- Takes the motor's torque to the floating cam of a strain wave gear: 0.1 N m peak, 5000 r/min, about 14 N of thrust, in grease.
- Datum: the hub's front face; depths run towards the motor.
- Motor shaft: 4 mm, starting 0.5 mm deep, with a 5 mm shoulder 12.5 mm deep. One flat, 0.3 mm, centred 2 mm deep. An M2 screw in the shaft's end presses a 7 mm washer on the datum face.
- Coupling disc: 15 mm across, 8.6 mm bore, front face 4 mm deep, with two opposite lugs 2.44 mm wide and 1.2 mm high, between radii 5.5 and 7.5.
- Cam: 8.2 mm bore, from 5.5 to 10.5 mm deep. It must float 0.1 mm a side and stay on.
- 1,500 a year.

The end screw clamps the hub between its washer and the shaft's shoulder, which fixes the length at 12.5 mm. Two M2 set screws at 90° add a hold against turning, one of them on the shaft's flat.

A 15 mm flange, 4 mm thick, meets the coupling disc. Its two notches are 2.5 mm wide, so the lugs have 0.06 mm of play, and lie at 45° to one set screw to miss both. They run through the full thickness, which makes them a plain milling cut. At 0.1 N m each lug pushes with only 0.1 / (2 × 0.0065) = 8 N.

Behind the flange an 8 mm sleeve carries the cam with the 0.1 mm float. A groove from 10.5 mm deep takes a standard 8 mm circlip, which keeps the cam on.

C45 steel is strong enough for these loads and cuts well. Sleeve and reamed bore are turned in one chucking, so they run true to each other.

CAD program (CadQuery, mm):

```python
"""Input hub. z = 0 is its front face, and depths run to -z. Names ending in _AT count from the gear housing's front face instead; only their differences shape the hub."""

import cadquery as cq

EDGE = 0.3  # lead-in and edge chamfer
HUB_CLIP = (7.6, 0.8, 3.2, 1.5, 1.2, 1.8, 2.4)  # DIN 471, 8
CLIP_PLAY = 0.1  # a groove is this much wider than its clip
CAM_W = 4.5
CAM_AT = -39.3
CAM_LIP_T = 0.5
SLEEVE_D, SLEEVE_L, HUB_D, HUB_T = 8, 8.5, 15, 4
DISC_T = 1.5
LUG_W = 2.5
NOTCH_R = 5.4
NOTCH_ANGLE = 45
SET_SCREW = 2
HUB_SET_ANGLES = (0, 90)
HUB_AT = CAM_AT + CAM_LIP_T + DISC_T + HUB_T
SHAFT_END_D = 4

HUB_CLIP_AT = CAM_AT - CAM_W

hub = (
    cq.Workplane("XY")
    .circle(HUB_D / 2)
    .extrude(-HUB_T)
    .faces(">Z")
    .chamfer(EDGE)
    .faces("<Z")
    .workplane()
    .circle(SLEEVE_D / 2)
    .extrude(SLEEVE_L)
    .faces("<Z")
    .chamfer(EDGE)
    .faces("<Z")
    .workplane()
    .hole(SHAFT_END_D)
)

groove = (
    cq.Workplane("XY", origin=(0, 0, HUB_CLIP_AT - HUB_AT))
    .circle(HUB_D / 2)
    .circle(HUB_CLIP[0] / 2)
    .extrude(-(HUB_CLIP[1] + CLIP_PLAY))
)
hub = hub.cut(groove)

notches = (
    cq.Workplane("XY")
    .polarArray(HUB_D / 2, NOTCH_ANGLE, 360, 2)
    .slot2D(HUB_D - 2 * NOTCH_R + LUG_W, LUG_W)
    .extrude(-HUB_T)
)
hub = hub.cut(notches)

set_screw = cq.Workplane("YZ", origin=(0, 0, -HUB_T / 2)).circle(SET_SCREW / 2).extrude(HUB_D / 2)
for angle in HUB_SET_ANGLES:
    hub = hub.cut(set_screw.rotate((0, 0, 0), (0, 0, 1), angle))  # tapped

result = hub
```
